- The bottom of a drawer cabinet that rides on a robot's base. It ties the two end walls together and passes their load to the base.
- Datum: centre of the underside; front opening at y = -240, back at y = 240.
- End walls: inner faces at x = ±364.2. Their front posts leave an opening from x = -323 to 323.
- Lowest drawer front: begins at z = 69.
- Removable back panel: against y = 240, two M5 screws at x = -130 and 90, z = 11.
- Base: six pads, 100 x 40 mm, with M8 screws at x = 275, 10 and -290, y = ±215. The pair at x = 10 isn't tied to the frame.
- Cable: M20 gland at (305, 75), and three clips on 4 mm rivets at (250, -10), (271, 10) and (271, 140).
- Load: up to 80 kg, and a 150 N pull toward the front, 810 mm up.
- Wiped with disinfectant. 20 a year.

Everything this floor joins is thin sheet, so it is a folded pan of 1 mm DC01, laser-cut, bent, spot-welded and powder-coated with the cabinet.

Each end turns up 20 mm to lap an end wall for the welds. The back turns up 20 mm too and holds two M5 rivet nuts in countersunk holes, so the back panel lies flat on it.

The front rises 66 mm as a rail across the opening and turns in 16 mm at the top. That makes a channel, which keeps the 646 mm span straight, and it leaves 3 mm below the lowest drawer.

The 150 N pull tips the cabinet with 122 N m. Over the 430 mm between the rows of screws that is 283 N, before any weight helps. The 9 mm holes take M8 screws with room to line up. A 20.2 mm hole seats the gland.

The model, in FreeCAD:

```python
"""Cabinet floor. The floor with the lower front rail."""

import math
import FreeCAD as App
import Part
from FreeCAD import Vector

CAB_L, CAB_D = 730, 480
WALL = 0.8
FLOOR_T = 1
POST = 42
BOTTOM_RAIL = 66
RAIL_RETURN = 16
LAP = 20  # flanges for spot welds and screws
END_X, FRONT_Y, BACK_Y = CAB_L / 2, -CAB_D / 2, CAB_D / 2
OPEN_X = END_X - POST
BACK_FLOOR_SCREWS = [(x, 11) for x in (-130, 90)]
LOOM_AT, FLOOR_CLIPS = (305, 75), [(250, -10), (271, 140), (271, 10)]  # in the cabinet's floor
GLAND_D = 20
SPACER_Y = 215
MIDDLE_SPACER_X = 10
TUBE_WALL = 1.5
BEARER_X = (275, -290)
CLEAR = {3: 3.4, 4: 4.5, 5: 5.5, 6: 6.6, 8: 9}
RIVET_HOLE = 4.1
RIVET_NUT = {5: (7, 8, 12.5, 5.5), 8: (11, 12, 17, 8)}  # hole, countersunk head, length, thread length


def bend_radius(t):
    return max(t, 1)


def folded(points, normal, t):
    """The section of a bent sheet: one face runs through the corners, the metal lies to its left, seen against the normal. All bends turn left."""
    ways = [(b - a).normalize() for a, b in zip(points, points[1:])]
    left = lambda way: normal.cross(way)
    first, last = [Part.makeLine(p, p + left(way) * t) for p, way in ((points[0], ways[0]), (points[-1], ways[-1]))]
    outside = bend_radius(t) + t
    sides = []
    for shift in (0, t):
        edges = []
        here = points[0] + left(ways[0]) * shift
        r = outside - shift
        for corner, a, b in zip(points[1:], ways, ways[1:]):
            run = outside * math.tan(a.getAngle(b) / 2)
            centre = corner - a * run + left(a) * outside
            start, end = centre - left(a) * r, centre - left(b) * r
            middle = centre + (a - b).normalize() * r
            edges.append(Part.makeLine(here, start))
            edges.append(Part.Arc(start, middle, end).toShape())
            here = end
        edges.append(Part.makeLine(here, points[-1] + left(ways[-1]) * shift))
        sides.append(edges)
    return Part.Face(Part.Wire(sides[0] + [last] + sides[1][::-1] + [first]))


def pierce(shape, spots, d, depth=3):
    """Round holes at the spots of the XY plane, through all that lies within depth of it."""
    return shape.cut([Part.makeCylinder(d / 2, 2 * depth, Vector(x, y, -depth)) for x, y in spots])


def seat_rivet_nuts(shape, spots, size=5):
    """Countersunk holes in the back wall."""
    hole, head = RIVET_NUT[size][:2]
    inward = Vector(0, -1, 0)
    for x, z in spots:
        at = Vector(x, BACK_Y, z)
        shape = shape.cut(Part.makeCylinder(hole / 2, 2 * TUBE_WALL, at, inward))
        shape = shape.cut(Part.makeCone(head / 2, 0, head / 2, at, inward))
    return shape


side = END_X - WALL
rail = folded(
    [
        Vector(-OPEN_X, y, z)
        for y, z in ((FRONT_Y + RAIL_RETURN, BOTTOM_RAIL), (FRONT_Y, BOTTOM_RAIL), (FRONT_Y, 0), (BACK_Y, 0), (BACK_Y, LAP))
    ],
    Vector(1, 0, 0),
    FLOOR_T,
).extrude(Vector(2 * OPEN_X, 0, 0))
tray = folded(
    [Vector(x, FRONT_Y + 3, z) for x, z in ((-side, LAP), (-side, 0), (side, 0), (side, LAP))],
    Vector(0, -1, 0),
    FLOOR_T,
).extrude(Vector(0, CAB_D - 6, 0))
floor = rail.fuse(tray).removeSplitter()

floor = pierce(floor, [(x, s * SPACER_Y) for x in (*BEARER_X, MIDDLE_SPACER_X) for s in (-1, 1)], CLEAR[8])
floor = pierce(floor, [LOOM_AT], GLAND_D + 0.2)
floor = pierce(floor, FLOOR_CLIPS, RIVET_HOLE)
floor = seat_rivet_nuts(floor, BACK_FLOOR_SCREWS)

result = floor
Part.show(result)
```
